- Fits on each end of a toy gearbox's axle and drives a linkage: stroke at least 9 mm, pinned with a 3 mm tapping screw and no nut.
- Datum: the axle's end face; distances inward along the axle, in mm.
- Axle: steel hexagon, 3.0 across flats, end chamfered 0.5. The drum is pushed on by hand or with a light hammer and must not work off.
- Mounting plate: its edge lies at 6.0, its top 6.5 below the axle's centre. Nothing that turns may touch it.
- Load: normally 7.5 N at the crank pin; up to 0.22 N m on one drum in a jam.
- Clear, like the gearbox it belongs to.
- Two on every gearbox, 60,000 a year.

A stroke of 9 mm needs at least 4.5 mm of throw. Three holes at 5.3 mm give 10.6 mm. They are 2.4 mm pilots in 5.6 mm bosses, so a 3 mm tapping screw has 1.3 mm of plastic round it and needs no nut. The screw may go no more than 7 mm into the drum: its thread swings 6.8 mm from the axle's centre, and a longer one could strike the plate.

With the bosses set round the hub, the drum becomes 17.4 mm across and dips below the plate's top. It therefore has to stay outboard. Its face stands 1.2 mm outside the axle's end and the rim is 5.9 mm deep, so the rim ends at 4.7 mm, 1.3 mm clear of the plate's edge. Only the 6 mm hub goes further, to 5.8 mm, and it lies well above the plate's top.

The longer hub gives the hexagon 5.8 mm of socket. Its flats carry the torque, and three crush ribs, 4.5 mm long, hold the drum on.

Clear ABS is injection moulded. Rim, face and ribs are 1.0 to 1.2 mm thick, which keeps the cup stiff without solid sections.

The model, in FreeCAD:

```python
"""Crank drum. The outer face lies on z = 0 and the axle's end on z = 1.2, with +z inward along the axle; the socket takes a 3 mm hexagon. Only the hub stands past the rim, which ends 1.3 short of the mounting plate's edge."""

import FreeCAD as App
import Part
from FreeCAD import Vector
from math import cos, radians, sin, tan

WALL, RIB = 1.2, 1.0
DRAFT = 0.6
CORNER = 0.5
GAP = 0.1  # added to the ribs' thickness
SEAT = 0.04  # on the diameter of a seat that a metal part slides into
HEX_AF = 3.0
CRUSH, CRUSH_R = 0.05, 0.6  # three round ribs in each hexagon socket give so much, and grip the axle
DRUM_GRIP = 4.5
CRANK_HOLE = 3.2  # the mouth of the crank pins' holes
CRANK_PILOT = 2.4  # in the drums, for 3 mm tapping screws as crank pins, which need no nut behind
DRUM_D, DRUM_RIM, DRUM_DEPTH, DRUM_HUB_D = 17.4, 5.9, 7.0, 6.0
DRUM_HOLES = 3
DRUM_THROW = 5.3
DRUM_EYE = 1.8
DRUM_BOSS_D = 5.6
SLOPE = tan(radians(DRAFT))


def edges_at(part, where):
    """The edges that lie in one plane across the z axis."""
    return [e for e in part.Edges if abs(e.CenterOfMass.z - where) < 0.01]


def polar(shape, count, start=0):
    """Copies of a shape, evenly spaced around the z axis."""
    return [shape.rotated(Vector(0, 0, 0), Vector(0, 0, 1), start + i * 360 / count) for i in range(count)]


def rectangle(x0, x1, width, z):
    """A rectangular wire across z, centred on the x axis."""
    y = width / 2
    return Part.makePolygon([Vector(x0, -y, z), Vector(x1, -y, z), Vector(x1, y, z), Vector(x0, y, z), Vector(x0, -y, z)])


def hex_socket(z0, z1, grip_from, grip_to):
    """A socket along z for the 3 mm hexagon. Its flats carry the torque over their whole length; a crush rib on every other one holds the axle in."""
    r = (HEX_AF + SEAT) / 2 / cos(radians(30))
    points = [Vector(r * cos(radians(60 * i)), r * sin(radians(60 * i)), z0) for i in range(6)]
    hole = Part.Face(Part.makePolygon(points + points[:1])).extrude(Vector(0, 0, z1 - z0))
    crush = Part.makeCylinder(CRUSH_R, grip_to - grip_from, Vector(HEX_AF / 2 - CRUSH + CRUSH_R, 0, grip_from))
    return hole.cut(polar(crush, 3, 30))


drum = Part.makeCone(DRUM_D / 2 - DRUM_RIM * SLOPE, DRUM_D / 2, DRUM_RIM)
drum = drum.makeFillet(CORNER, edges_at(drum, 0))

height = DRUM_RIM - WALL
inset = height * SLOPE
drum = drum.cut(Part.makeCone(DRUM_D / 2 - WALL, DRUM_D / 2 - WALL + inset, height, Vector(0, 0, WALL)))
drum = drum.makeFillet(CORNER, edges_at(drum, WALL))

rib = Part.makeLoft([
    rectangle(DRUM_THROW / 2, DRUM_THROW * 1.5, RIB + GAP, WALL),
    rectangle(DRUM_THROW / 2 + inset, DRUM_THROW * 1.5 - inset, RIB + GAP - 2 * inset, DRUM_RIM),
], True, True)
drum = drum.fuse(polar(rib, DRUM_HOLES, 180 / DRUM_HOLES)).removeSplitter()

boss = Part.makeCone(DRUM_BOSS_D / 2, DRUM_BOSS_D / 2 - inset, height, Vector(DRUM_THROW, 0, WALL))
drum = drum.fuse(polar(boss, DRUM_HOLES)).removeSplitter()

hub_height = DRUM_DEPTH - WALL
hub = Part.makeCone(DRUM_HUB_D / 2, DRUM_HUB_D / 2 - hub_height * SLOPE, hub_height, Vector(0, 0, WALL))
drum = drum.fuse(hub).removeSplitter()

pilot = Part.makeCone(CRANK_PILOT / 2, CRANK_PILOT / 2 + DRUM_DEPTH * SLOPE, DRUM_DEPTH, Vector(DRUM_THROW, 0, 0))
drum = drum.cut(polar(pilot, DRUM_HOLES))
mouth = Part.makeCone(CRANK_HOLE / 2, CRANK_PILOT / 2, WALL / 2, Vector(DRUM_THROW, 0, 0))
drum = drum.cut(polar(mouth, DRUM_HOLES))

socket = hex_socket(WALL, DRUM_DEPTH, WALL, WALL + DRUM_GRIP)
drum = drum.cut(socket.rotated(Vector(0, 0, 0), Vector(0, 0, 1), 30))
drum = drum.cut(Part.makeCone(HEX_AF / 2, HEX_AF / 2 + 0.4, 0.4, Vector(0, 0, DRUM_DEPTH - 0.4)))
drum = drum.cut(Part.makeCylinder(DRUM_EYE / 2, DRUM_DEPTH))

result = drum.removeSplitter()
Part.show(result)
```
